- One side of an upright carrier whose level guide bears a lifting arm's roller.
- Datum: the lower pivot, on the inner face; x to the rear, y up.
- Pivot pins of 20 mm, with 90° heads of 28 mm on the inside, at (0, 0) and (0, 212).
- Two rails, 284 mm long and 20 mm square, centred at x = −29.5, at y = −31.4 and 35.9. Each takes four M6 screws, 84 mm apart, and two 8 mm dowels.
- 16 mm bumper studs at (−138, 2) and (99, 2), welded in from the outer face and ground flush.
- A sprung drag pad, 46.7 mm across, slides on the inner face between the rails and over the lower pin's head.
- Cross plates on the top edge (y = 348, x = 8) and bottom edge (y = −62, x = 97), each with three M6 screws 25 mm apart.
- Links swing 14 mm outside the inner face, behind 2 mm shims. A 32 mm sleeve comes as near as (154, 28).
- Roller load: 2.3 kN.
- 150 a year.

Everything in the guide depends on one flat plate, so it is laser-cut from S355 with no welding except two plugged studs. The links leave 14 mm less the shim, which makes it 12 mm thick.

The two stud holes have a 3 mm bevel at 45° on the outer face for their weld. The weld must be ground flush, since a link passes 2 mm outside the plate, and on a straight hole with a gap of 0.15 mm all round that would leave almost no weld. In the bevel, a weld 3 mm deep stays all round the stud.

The pin holes are reamed, since they set the pivots' spacing. The dowel holes set the rails' place, and are reamed through rail and plate together, once the rollers' play is set. The pin heads sink into the inner face, so that the drag pad can pass over the lower one. The rail screws go into blind threads, 7.5 mm deep. With the drill's point they end 1 mm short of the outer face, so no rail screw can reach the moving links.

The cross plates screw into the edges, where an M6 thread leaves 3 mm on each side.

The outline is about 330 mm wide at the rails, and a low foot runs back to x = 185 along the bottom edge. Above that foot the rear edge is cut back to x = 123 and clears the passing sleeve by 15 mm. Above, the plate narrows to 74 mm at the top cross plate.

The part in CadQuery (millimetres):

```python
"""Far cheek. Its origin is the lower stub's axis on the inner face."""

import math
import cadquery as cq

SHOULDER_Z = 2220
CRANK = 240
SPACING = 212
LIFT, LEAN = 8.5, 8  # arm above level, forearm ahead of plumb
REACH_IN, REACH_OUT = -90, 70  # at the rollers; further out, the lowered arm's elbow would straighten
CHEEK_T = 12
CHEEK_TOP = 348
CHEEK_BOTTOM = -62
BRIDGE_W = 74
BRIDGE_PITCH = 25
TOP_BRIDGE_X = 8
BOTTOM_BRIDGE_X = 97
RAIL = 20
RAIL_PITCH = 84
RAIL_PLAY = 0.3
RAIL_DOWEL = 8
ROLLER_D = 47
BUMPER_D = 30
BUMPER_STUD = 16
STUD_BEVEL = 3  # at 45 degrees on the outer face; holds the stud's weld once it is ground flush
PIN = 20
HEAD_D = 28
PRESS = 0.02
WELD_GAP = 0.3  # on the diameter, where a round piece is welded into a hole
PITCH = {4: 0.7, 5: 0.8, 6: 1, 8: 1.25, 10: 1.5, 12: 1.75, 16: 2, 20: 2.5}


def towards(start, length, angle):
    return start[0] + length * math.cos(math.radians(angle)), start[1] + length * math.sin(math.radians(angle))


SHOULDER, LEVER_PIVOT = (0, SHOULDER_Z), (0, SHOULDER_Z - SPACING)
UPPER_STUB, LOWER_STUB = towards(SHOULDER, -CRANK, -LIFT), towards(LEVER_PIVOT, -CRANK, -LIFT)
ROLLER_PIN = towards(UPPER_STUB, SPACING, -90 - LEAN)
GUIDE = (ROLLER_PIN[0] - LOWER_STUB[0], ROLLER_PIN[1] - LOWER_STUB[1])  # middle of the guide, on the cheek
RAIL_YS = (GUIDE[1] - (ROLLER_D + RAIL) / 2, GUIDE[1] + (ROLLER_D + RAIL) / 2 + RAIL_PLAY)
BUMPERS = [(GUIDE[0] - reach - math.copysign((ROLLER_D + BUMPER_D) / 2, reach), GUIDE[1]) for reach in (REACH_OUT, REACH_IN)]


def outline(*corners):
    """A flat outline through (x, y) corners; a third number rounds that corner."""
    points = [c[:2] for c in corners]
    sketch = cq.Sketch().polygon(points + points[:1])
    for x, y, radius in (c for c in corners if len(c) > 2):
        sketch = sketch.reset().vertices(cq.selectors.NearestToPointSelector((x, y, 0))).fillet(radius)
    return sketch.reset()


def tapped_hole(size, depth):
    """A blind tapped hole below z = 0: the thread, the tap drill's run-on and its point."""
    pitch = PITCH[size]
    core, drilled = size - pitch, depth + 2 * pitch
    return (
        cq.Workplane("XZ")
        .polyline([(0, 0), (size / 2, 0), (size / 2, -depth), (core / 2, -depth), (core / 2, -drilled), (0, -drilled - 0.3 * core)])
        .close()
        .revolve(360, (0, 0, 0), (0, 1, 0))
        .val()
    )


RAIL_SCREWS = [(k - 1.5) * RAIL_PITCH for k in range(4)]
RAIL_DOWELS = [-RAIL_PITCH, RAIL_PITCH]
BRIDGE_SCREWS = [k * BRIDGE_PITCH for k in (-1, 0, 1)]

rail_tap = tapped_hole(6, 7.5)
bridge_tap = tapped_hole(6, 14)

profile = outline(
    (-205, -14, 10), (-159, CHEEK_BOTTOM, 10), (185, CHEEK_BOTTOM, 3), (185, CHEEK_BOTTOM + 8, 3), (123, 15, 20), (123, 102, 20), (75, 241, 30),
    (TOP_BRIDGE_X + BRIDGE_W / 2, CHEEK_TOP), (TOP_BRIDGE_X - BRIDGE_W / 2, CHEEK_TOP), (-205, 86, 20),
)
cheek = (
    cq.Workplane("XY")
    .placeSketch(profile)
    .extrude(-CHEEK_T)
    .pushPoints([(0, 0), (0, SPACING)])
    .cskHole(PIN, HEAD_D, 90)
    .pushPoints([(GUIDE[0] + x, y) for x in RAIL_SCREWS for y in RAIL_YS])
    .cutEach(lambda loc: rail_tap.moved(loc), True)
    .pushPoints([(GUIDE[0] + x, y) for x in RAIL_DOWELS for y in RAIL_YS])
    .hole(RAIL_DOWEL - PRESS)
)

# the outer face's y runs downwards
outer_face = cq.Workplane(cq.Plane((0, 0, -CHEEK_T), (1, 0, 0), (0, 0, -1)))
cheek = (
    cheek.copyWorkplane(outer_face)
    .pushPoints([(x, -y) for x, y in BUMPERS])
    .cskHole(BUMPER_STUD + WELD_GAP, BUMPER_STUD + WELD_GAP + 2 * STUD_BEVEL, 90)
)

for middle, y, way in ((TOP_BRIDGE_X, CHEEK_TOP, 1), (BOTTOM_BRIDGE_X, CHEEK_BOTTOM, -1)):
    edge_face = cq.Workplane(cq.Plane((middle, y, -CHEEK_T / 2), (1, 0, 0), (0, way, 0)))
    cheek = (
        cheek.copyWorkplane(edge_face)
        .pushPoints([(x, 0) for x in BRIDGE_SCREWS])
        .cutEach(lambda loc: bridge_tap.moved(loc), True)
    )

result = cheek
```
